- Keeps fingers off a 300 mm fan, from behind and from the sides, while 550 m³/h blows through.
- Datum: the fan's axis and the front face of the strap that carries the motor; distances run forward from that face.
- The strap is 140 high, with 330 clear between its legs. It has a 119 mm hole for the motor and four M5 screws on a 132 mm circle, at 45° to the strap.
- The fan's blades come no closer than 30 mm to the strap.
- The flat shroud that the fan blows through lies at 56.5 mm; its opening is 308 mm across.
- No opening may pass a 12 mm finger.
- Indoor air up to about 50 °C, light vibration at 21.7 Hz.
- 300 needed each year.

A pan open toward the shroud covers back and sides in one piece. At 324 mm square it clears the strap's legs by 3 mm and the blade tips by over 10. Its 55.5 mm sides stop 1 mm short of the shroud, too little for a finger.

Slots of 40 x 8 mm in the back stop a 12 mm finger, with bars of 3.5 mm between them. A fingertip still enters an 8 mm slot, and ISO 13857 asks for 20 mm from there to the blades. The back has 30 mm, the sides only 12.5 mm. So the side slots are 6 mm wide, for which 10 mm is enough, with bars of 5.5 mm. There are 156 slots in the back and 112 in the sides, 0.077 m² together. That lets the air out at 2.0 m/s, before counting what the strap covers. The area round the motor stays solid for its 119 mm hole and the four screw holes.

The sheet is 1.5 mm DC01 steel, slotted flat and then folded. It is coated together with the strap.

CAD program (CadQuery, mm):

```python
"""Fan guard. A slotted pan that lies inside the strap, open toward the shroud."""

import math
import cadquery as cq

SHEET = 1.5
MOTOR_D = 115
MOTOR_PCD = 132
MOTOR_HOLE = MOTOR_D + 4
GUARD_W, GUARD_H, GUARD_SLOT_L, GUARD_SLOT_W, GUARD_BAR, GUARD_RIB = 324, 55.5, 40, 8, 3.5, 4
GUARD_COLUMNS, GUARD_ROWS, GUARD_SIDE_ROWS = 7, 27, 4
GUARD_SIDE_SLOT_W = 6  # narrower than in the back, as the blade tips run close to the sides
CLEAR = {3: 3.4, 4: 4.5, 5: 5.5, 6: 6.6, 8: 9, 10: 11}


def polar(r, angle):
    return r * math.cos(math.radians(angle)), r * math.sin(math.radians(angle))


MOTOR_BOLTS = [polar(MOTOR_PCD / 2, 45 + 90 * k) for k in range(4)]


def pan(width, t, high):
    """A square sheet of this outside width on z = 0, with four flanges bent up at an inside radius of t."""
    edge = width / 2 - 2 * t
    bend = math.sqrt(0.5)
    flange = (
        cq.Workplane("XZ")
        .moveTo(edge, 0)
        .threePointArc((edge + 2 * t * bend, 2 * t * (1 - bend)), (edge + 2 * t, 2 * t))
        .lineTo(edge + 2 * t, high)
        .lineTo(edge + t, high)
        .lineTo(edge + t, 2 * t)
        .threePointArc((edge + t * bend, 2 * t - t * bend), (edge, t))
        .close()
        .extrude(edge, both=True)
    )
    body = cq.Workplane("XY").rect(2 * edge, 2 * edge).extrude(t)
    for k in range(4):
        body = body.union(flange.rotate((0, 0, 0), (0, 0, 1), 90 * k))
    return body


pitches = (GUARD_SLOT_L + GUARD_RIB, GUARD_SLOT_W + GUARD_BAR)
spots = [
    ((i - (GUARD_COLUMNS - 1) / 2) * pitches[0], (j - (GUARD_ROWS - 1) / 2) * pitches[1])
    for i in range(GUARD_COLUMNS)
    for j in range(GUARD_ROWS)
]
round_motor = [(x, y) for x, y in spots if max(abs(x), abs(y)) > MOTOR_PCD / 2]

guard = pan(GUARD_W, SHEET, GUARD_H)
guard = guard.cut(
    cq.Workplane("XY")
    .circle(MOTOR_HOLE / 2)
    .pushPoints(MOTOR_BOLTS)
    .circle(CLEAR[5] / 2)
    .extrude(SHEET)
)
guard = guard.cut(
    cq.Workplane("XY")
    .pushPoints(round_motor)
    .rect(GUARD_SLOT_L, GUARD_SLOT_W)
    .extrude(SHEET)
)
for sides in ("XZ", "YZ"):
    guard = guard.cut(
        cq.Workplane(sides, origin=(0, 0, GUARD_H / 2 + SHEET))
        .rarray(*pitches, GUARD_COLUMNS, GUARD_SIDE_ROWS)
        .rect(GUARD_SLOT_L, GUARD_SIDE_SLOT_W)
        .extrude(GUARD_W, both=True)
    )

result = guard
```
